- This is the rod of a screw jack that swings a tracked robot's front idlers up and down.
- Datum: the jack's fixed pivot, with distances along the jack.
- A turning bronze nut, M12 x 1.75, sits from 109 to 124 mm.
- The idler shaft, 18 mm in diameter, crosses the jack at right angles. Its axis moves from 150 mm (idlers up) to 191 mm (idlers down). It runs in a bought flanged bush, 20 mm outside, with 16 mm of length behind the flange.
- Behind the nut the rod's end runs in a 16.5 mm bore with its floor at 65 mm. A recess in that floor is 11 mm wide and 4 mm deep.
- The rod must stop the travel at both ends by itself.
- Thrust: 1,600 N, with peaks of 2,100 N.
- It works close to the ground, wet and muddy.
- 20 a year.

The travel fixes the length. With the idlers down the shaft lies at 191 mm and the nut's inner face at 109 mm, so the tip goes 82 mm from the shaft's axis. An M6 thread in the tip takes a screw and a 3 mm stop washer. The washer meets the nut at one end of the travel. At the other it meets the bore's floor at 65 mm, with the screw's head in the recess. At the nut's end the turning nut drags the washer the way that loosens the screw, so the screw is set with medium thread locker.

The eye is turned to 30 mm diameter and milled flat to 16 mm, the bush's length. Its 20 mm bore leaves 5 mm of metal at the end.

In a relief of 9.6 mm diameter beside the eye, the peak thrust gives 2,100 / 72 = 29 MPa. The weakest section is the tip, which takes the thrust at the stops: its M6 thread leaves a ring 9.6 mm outside and 6 mm inside, and 2,100 / 44 = 48 MPa. 303 stainless is strong enough for both. It needs no coating that the nut would wear off, and it turns and threads cleanly. That relief is 3 mm long and ends the thread.

The model, in FreeCAD:

```python
"""Nose screw. From the idler shaft's axis, the screw pointing down."""

import FreeCAD as App
import Part
from FreeCAD import Vector

PITCH = {2: 0.4, 2.5: 0.45, 3: 0.5, 4: 0.7, 5: 0.8, 6: 1, 8: 1.25, 10: 1.5, 12: 1.75, 16: 2}
TAP_DRILL = {2: 1.6, 2.5: 2.05, 3: 2.5, 4: 3.3, 5: 4.2, 6: 5, 8: 6.8, 10: 8.5, 12: 10.2, 16: 14}
LEAD_IN = 0.5
IDLER_SHAFT_D = 18
NOSE_SCREW_L, NOSE_EYE = 82, (30, 16)  # length, and the eye's diameter and width; the washer on the screw's tip meets the nut with the idlers down, and the bore's floor with them up
X, Z = Vector(1, 0, 0), Vector(0, 0, 1)


def section(*points):
    """Half a turned piece, as (radius, z)."""
    return Part.Face(Part.makePolygon([Vector(r, 0, z) for r, z in (*points, points[0])]))


def tapped(shape, m, depth, z):
    """Blind thread up from z for a screw that goes so deep: tapped 1.5 pitches deeper, and drilled 2 more."""
    shape = shape.cut(Part.makeCylinder(TAP_DRILL[m] / 2, depth + 3.5 * PITCH[m], Vector(0, 0, z)))
    return shape.cut(Part.makeCylinder(m / 2, depth + 1.5 * PITCH[m], Vector(0, 0, z)))


d, wide = NOSE_EYE
r = 12 / 2
root = round(r - 0.7 * PITCH[12], 1)

# The male thread has a lead-in at its end and a relief at the shoulder
screw = section(
    (0, -NOSE_SCREW_L),
    (root, -NOSE_SCREW_L),
    (r, -NOSE_SCREW_L + r - root),
    (r, -d / 2 - 3),
    (root, -d / 2 - 3),
    (root, -d / 2),
    (d / 2, -d / 2),
    (d / 2, d / 2 - LEAD_IN),
    (d / 2 - LEAD_IN, d / 2),
    (0, d / 2),
).revolve(Vector(0, 0, 0), Z, 360)

# The eye's flat sides
screw = screw.common(Part.makeBox(wide, 2 * d, NOSE_SCREW_L + 2 * d, Vector(-wide / 2, -d, -NOSE_SCREW_L - d)))

screw = tapped(screw, 6, 7, -NOSE_SCREW_L)

# The eye's bore, and the chamfer round its mouth
bore_r = (IDLER_SHAFT_D + 2) / 2
mouth = Vector(-wide / 2, 0, 0)
screw = screw.cut(Part.makeCylinder(bore_r, wide, mouth, X))
screw = screw.cut(Part.makeCone(bore_r + LEAD_IN, bore_r, LEAD_IN, mouth, X))

result = screw.removeSplitter()
Part.show(result)
```
